A display figure is pushed across a level yard on a welded steel trolley with four swivel castors. This part joins one castor to one corner of the trolley.

- Datum: the castor's swivel axis, 50 mm in from both outer faces of the corner.
- Above: two 50 mm square tubes with 2 mm walls, mitred at the corner. They cover everything outside the datum on both sides; only the inner quadrant is open from above.
- Below: the castor's 5 mm top plate, 96 mm square, with four M8 bolts on a 74 mm square. Bolts are M8 × 16 with 1.6 mm washers.
- Load: 1.3 kN down, if two castors carry the whole 265 kg. The wheel trails by 40 mm.
- Castors must be replaceable with a spanner from below.
- Outdoor yard, wet ground.
- 48 a year.

Three of the four bolts end under a tube, where no nut can be reached. So the pad itself must hold the thread. I make it 10 mm thick: the bolt has 16 − 5 − 1.6 = 9.4 mm left, which gives more than one diameter of thread and stops just short of the tube.

The outline is a plain 100 mm square, 2 mm larger all round than the castor's plate, so it reaches the outer faces of both tubes and leaves long edges to weld. The four M8 holes lie on the 74 mm square, 13 mm from the edges. Corners are rounded to 8 mm.

It is laser-cut from S355 plate and tapped, then welded to the trolley and painted with it. At 48 a year a flat blank needs no tool.

CAD program (CadQuery, mm):

```python
"""Caster pad."""

import cadquery as cq

PAD_PLATE = 10
CASTER_PLATE = 100
CASTER_PITCH = 74

result = (
    cq.Workplane("XY")
    .rect(CASTER_PLATE, CASTER_PLATE)
    .extrude(PAD_PLATE)
    .edges("|Z")
    .fillet(8)
    .faces(">Z")
    .workplane()
    .rarray(CASTER_PITCH, CASTER_PITCH, 2, 2)
    .hole(8)
)
```
